- What it does: ties together the upper ends of two lift posts and a ball screw, round a column of 90 mm diameter that slides up and down through it.
- Datum: the column's axis, x right, y back; z = 0 on the posts' ends.
- Rail post: M6 threads at (-97.2, ±12), 4 mm dowels at (-97.2, -24) and (-97.2, 0). Round post, 25.4 across: M6 at (45, 66).
- Screw end at (-22, -68): bearing 8 x 22 x 7, with the screw ending 2 above it.
- Stop buffer with M4 stud, hanging at (20, -56).
- Above: a sheet deck at z = 15.5. Four screws hang from it on radius 58, at 45 degrees, down to z = 11.7, and are tightened from below.
- Forces: 170 N sideways at the rail post; 700 N up on the buffer if a limit sensor fails.
- Needed: 60 a year.

The column passes through the middle and the supports stand around it, so the part becomes a closed ring. An open fork would let the rail post's end spring sideways. I mill it from 12.7 mm aluminium plate, the bearing's side first, and let the outline run from support to support with 12 mm corners.

The bore is 96, 3 mm clear of the column all round. Height is scarce: the deck lies only 2.8 mm above the ring. So the M6 heads are sunk 6.5 mm, and four 12.5 mm holes on radius 58 take the deck's screw heads, which dip 1 mm into the ring, and let the driver through.

The screw's bearing is pressed into a 21.99 seat from below, with a 16 mm hole above it for the screw's end. Two 4.02 holes fit over the rail post's dowels, so the ring returns to the same place after service.

The model, in FreeCAD:

```python
"""Top ring."""

import math
import FreeCAD as App
import Part
from FreeCAD import Vector

UP = Vector(0, 0, 1)
DOWN = Vector(0, 0, -1)
AXIS = [(0, 0)]


def sin(angle):
    return math.sin(math.radians(angle))


def cos(angle):
    return math.cos(math.radians(angle))


def polar(radius, angles):
    return [(radius * cos(a), radius * sin(a)) for a in angles]


def grid(xs, ys):
    return [(x, y) for x in xs for y in ys]


def both(size):
    return -size, size


CLEAR = {3: 3.4, 4: 4.5, 5: 5.5, 6: 6.6}  # ISO 273 medium
CAP = {3: (5.5, 2.5), 4: (7, 3), 5: (8.5, 4), 6: (10, 5)}  # ISO 4762: head, key
DOWEL_FREE = 4.02
LEAD_IN = 0.5
B608 = (8, 22, 7)
SEAT_608 = 21.99
HALF = 12.7
THREE_QUARTERS = 19.05
COLLAR_BORE = 96
COLLAR_SCREWS = polar(58, (45, 135, 225, 315))
WEB_X = -48
RAIL_STACK = 28
RAIL_X = WEB_X - HALF - RAIL_STACK
POST_AT = (45, 66)
RAIL_SEAT = 1
POST_FRONT = RAIL_X + RAIL_SEAT
POST_X = POST_FRONT - THREE_QUARTERS / 2
POST_SCREWS, POST_DOWELS = grid([POST_X], both(12)) + [POST_AT], grid([POST_X], (-24, 0))
SCREW_AT = (-22, -68)
UPPER_BUFFER = (20, -56)


def on(points, z):
    return [Vector(x, y, z) for x, y in points]


def drill(shape, places, d, depth, way=UP):
    """Drill into a face that looks that way."""
    return shape.cut([Part.makeCylinder(d / 2, depth, p, -way) for p in places])


def counterbore(shape, places, screw, depth):
    shape = drill(shape, places, CLEAR[screw], depth)
    return drill(shape, places, CAP[screw][0] + 0.5 + 0.5 * (screw > 3), screw + 0.5)


def lead_in(shape, places, d, size=LEAD_IN, way=UP):
    return shape.cut([Part.makeCone(d / 2 + size, d / 2, size, p, -way) for p in places])


def seat(shape, places, d, depth, way=UP):
    shape = drill(shape, places, d, depth, way)
    return lead_in(shape, places, d, way=way)


plan = [(-110, -36), (-38, -88), (36, -70), (64, -30), (64, 84), (-20, 66), (-110, 36)]
outline = Part.makePolygon(on(plan + plan[:1], 0))
ring = Part.Face(outline).extrude(Vector(0, 0, HALF))
ring = ring.makeFillet(12, [e for e in ring.Edges if e.BoundBox.ZLength > HALF / 2])

ring = drill(ring, on(AXIS, HALF), COLLAR_BORE, HALF)
ring = counterbore(ring, on(POST_SCREWS, HALF), 6, HALF)
ring = drill(ring, on(POST_DOWELS, HALF), DOWEL_FREE, HALF)
ring = seat(ring, on([SCREW_AT], 0), SEAT_608, B608[2] + 0.5, DOWN)
ring = drill(ring, on([SCREW_AT], HALF), 16, HALF)
ring = drill(ring, on([UPPER_BUFFER], HALF), 4, HALF)
ring = drill(ring, on(COLLAR_SCREWS, HALF), 12.5, HALF)  # for the driver

result = ring
Part.show(result)
```
